- Needed: 20,000 a year of a holder for the shaft seal at the front of a servo motor. The seal must come off with it, without opening the motor.
- Datum: its seat on the front bracket, and the axis; forward is toward the load.
- Bracket: recess 66.5 across; centring bore 41; three M3 threads on a 56 mm circle.
- Gasket 48 × 41.5 × 1 in a recess behind the seat, 0.8 deep.
- Lip seal 35 × 6, from 5.7 before the seat to 0.3 behind it, pressed in from the rear.
- Shaft: 20 mm under the seal, stepping to 16 mm at 8.2 before the seat, where the customer's pulley may stop.
- The main bearing begins 2.8 behind the seat.
- Coolant mist, IP55; shaft speed 4,500 rpm.

The seal has to run true to the shaft, so the bore that holds it, the pilot that centres the cover and the flange's back are turned in one chucking. The rest can stay as die cast, in A380.

The pilot is 40.95 mm for the 41 mm bore and ends 2.3 behind the seat, 0.5 short of the bearing. The seal bore is 35 mm, open to the rear, with a chamfer for pressing in. Its floor, 1.5 mm thick, backs the seal on the load side. A 22 mm hole in the floor leaves 1 mm round the shaft.

The boss is 48 mm across and stands 7.2 forward of the seat, 1 mm clear of a pulley on the shoulder. Round it a 2 mm flange, 65.6 across, takes the three screws. Its flat back presses the gasket to 0.8 and then meets the bracket, so the screws clamp metal, not rubber.

The model, in build123d:

```python
"""Seal cover. Its seat on the bracket is z = 0, and +z points to the rear.

A size that ends in _AT is the distance behind the motor's mounting face, which lies 4.2 forward of the seat.
"""

import functools
from build123d import *

FLANGE = 80
PILOT_H = 3
STOCK = 0.5
SLIP = 0.05
CLEAR = {2: 2.4, 2.5: 2.9, 3: 3.4, 4: 4.5}
ABUTMENT_D = 41
RECESS_AT = 5
SCREW_R, SEAL_SCREW_ANGLE = 28, 90
SEAL_COVER_D, SEAL_COVER_T, BOSS_D, BOSS_HOLE, BOSS_EDGE = 65.6, 2, 48, 22, 1.5
SEAL_D = 35
SEAL_AT = -1.5
SEAL_PILOT_AT = 6.5
GASKET_FITTED = 0.8
SEAL_COVER_AT = RECESS_AT - GASKET_FITTED
DOWN = (Align.CENTER, Align.CENTER, Align.MAX)


def half(*points):
    """The half section of a round piece, from (diameter, z) corners."""
    with BuildSketch(Plane.XZ) as section:
        Polygon(*[(d / 2, z) for d, z in points], align=None)
    return section.sketch


@functools.cache
def seal_cover_casting():
    """From the flange's back, where the die parts."""
    nose, floor, end = -PILOT_H - SEAL_COVER_AT, SEAL_AT - SEAL_COVER_AT + STOCK, SEAL_PILOT_AT - SEAL_COVER_AT + STOCK
    with BuildPart() as casting:
        revolve(half((BOSS_HOLE + 0.3, nose), (BOSS_D - 0.8, nose), (BOSS_D, -SEAL_COVER_T), (SEAL_COVER_D - 0.2, -SEAL_COVER_T), (SEAL_COVER_D, STOCK), (ABUTMENT_D + 1.2, STOCK), (ABUTMENT_D + 1, end),
                     (SEAL_D - 0.7, end), (SEAL_D - 1.5, floor), (BOSS_HOLE, floor)), Axis.Z)
        rims = casting.edges().filter_by(GeomType.CIRCLE)
        fillet(rims.group_by(Axis.Z)[0].sort_by(SortBy.RADIUS)[-1], BOSS_EDGE)
        fillet(casting.edges().filter_by(GeomType.CIRCLE).filter_by(lambda e: abs(e.radius - BOSS_D / 2) < 0.01), 0.8)
        with Locations((0, 0, STOCK)), PolarLocations(SCREW_R, 3, SEAL_SCREW_ANGLE):
            Cone(CLEAR[3] / 2, CLEAR[3] / 2 + 0.15, SEAL_COVER_T + STOCK, align=DOWN, mode=Mode.SUBTRACT)
    return casting.part


SEAL_PILOT = [(ABUTMENT_D - SLIP, 0), (ABUTMENT_D - SLIP, SEAL_PILOT_AT - SEAL_COVER_AT - 0.3), (ABUTMENT_D - SLIP - 0.6, SEAL_PILOT_AT - SEAL_COVER_AT)]
SEAL_BORE = [(SEAL_D + 0.7, SEAL_PILOT_AT - SEAL_COVER_AT), (SEAL_D, SEAL_PILOT_AT - SEAL_COVER_AT - 1), (SEAL_D, SEAL_AT - SEAL_COVER_AT)]

with BuildPart() as cover:
    add(seal_cover_casting())
    revolve(half((FLANGE, 0), *SEAL_PILOT, *SEAL_BORE, (0, SEAL_BORE[-1][1]), (0, 5), (FLANGE, 5)), Axis.Z, mode=Mode.SUBTRACT)

result = cover.part
```
